- Joins a servo's output shaft to the potentiometer that measures its angle. Any play here becomes position error.
- Datum: the shoulder of the potentiometer's shaft, z up.
- Potentiometer shaft: 2.0 mm across, 1.5 mm over its flat, 1.2 mm long.
- Output shaft, on the same axis: a flat tang 1.6 mm thick and 3.4 mm wide, from z 1.5 to 2.7. With both shafts at mid-travel, the potentiometer's flat is square to the tang's broad faces. The coupler, already on the potentiometer, is pushed up on it without a view of the joint.
- Room: a bore 8 mm across; a bearing's turning face at z 2.8.
- Turns 110 degrees each way, against the potentiometer's friction only.
- Some gear grease; up to about 85 °C.
- 5,000 a year.

The load is tiny; what counts is a joint without play between two shafts that each have their own tolerance. Acetal suits that: it is springy, takes grease, and can be injection moulded with fine ribs.

The body is 5.2 mm across and 2.5 mm high, which keeps it 0.3 mm below the bearing. The lower half has a flatted bore, the upper half a slot 1.25 mm deep that holds 1.0 mm of the tang.

Bore and slot are both 0.1 mm larger than what enters them. Small crush ribs take up that gap: two on the bore's flat side and one opposite, and four in the slot. Each overlaps the metal by 0.04 mm, so it yields as the parts go together and then holds them tight.

The slot's mouth is chamfered 0.3 mm to find the tang unseen. All openings run along the axis, so a plain two-part mould is enough.

The part in build123d (millimetres):

```python
"""Sensor coupler."""

from build123d import *

LEAD_IN = 0.3
TANG_T = 1.6
POT_SHAFT_D = 2
POT_SHAFT_FLAT = 1.5
COUPLER_D = 5.2
COUPLER_H = 2.5
COUPLER_SLOT_H = 1.25
COUPLER_PLAY = 0.1
RIB_D, RIB_GRIP, SLOT_RIB_PITCH, FLAT_RIB_PITCH = 0.5, 0.04, 2.4, 1.0  # crush ribs take up the play on tang and shaft
UP = (Align.CENTER, Align.CENTER, Align.MIN)


def level(z):
    return Plane.XY.offset(z)


def flatted(d, across):
    """A round with one flat."""
    with BuildSketch() as outline:
        Circle(d / 2)
        with Locations((across - d / 2, 0)):
            Rectangle(d, d, align=(Align.MIN, Align.CENTER), mode=Mode.SUBTRACT)
    return outline.sketch


def coupler_bore():
    rib = RIB_D / 2 - RIB_GRIP
    with BuildSketch() as outline:
        add(flatted(POT_SHAFT_D + COUPLER_PLAY, POT_SHAFT_FLAT + COUPLER_PLAY))
        on_flat = [(POT_SHAFT_FLAT - POT_SHAFT_D / 2 + rib, side * FLAT_RIB_PITCH / 2) for side in (-1, 1)]
        with Locations(*on_flat, (-POT_SHAFT_D / 2 - rib, 0)):
            Circle(RIB_D / 2, mode=Mode.SUBTRACT)
    return outline.sketch


slot = (TANG_T + COUPLER_PLAY) / 2
with BuildPart() as coupler:
    Cylinder(COUPLER_D / 2, COUPLER_H, align=UP)
    with BuildSketch(level(COUPLER_H)):
        Rectangle(2 * COUPLER_D, 2 * slot)
        with GridLocations(SLOT_RIB_PITCH, TANG_T + RIB_D - 2 * RIB_GRIP, 2, 2):
            Circle(RIB_D / 2, mode=Mode.SUBTRACT)
    extrude(amount=-COUPLER_SLOT_H, mode=Mode.SUBTRACT)
    with BuildSketch(Plane.YZ):  # the tang's lead-in
        Polygon((0, COUPLER_H - slot - LEAD_IN), (slot + LEAD_IN, COUPLER_H), (-slot - LEAD_IN, COUPLER_H), align=None)
    extrude(amount=COUPLER_D, both=True, mode=Mode.SUBTRACT)
    extrude(coupler_bore(), amount=COUPLER_H - COUPLER_SLOT_H, mode=Mode.SUBTRACT)

result = coupler.part
```
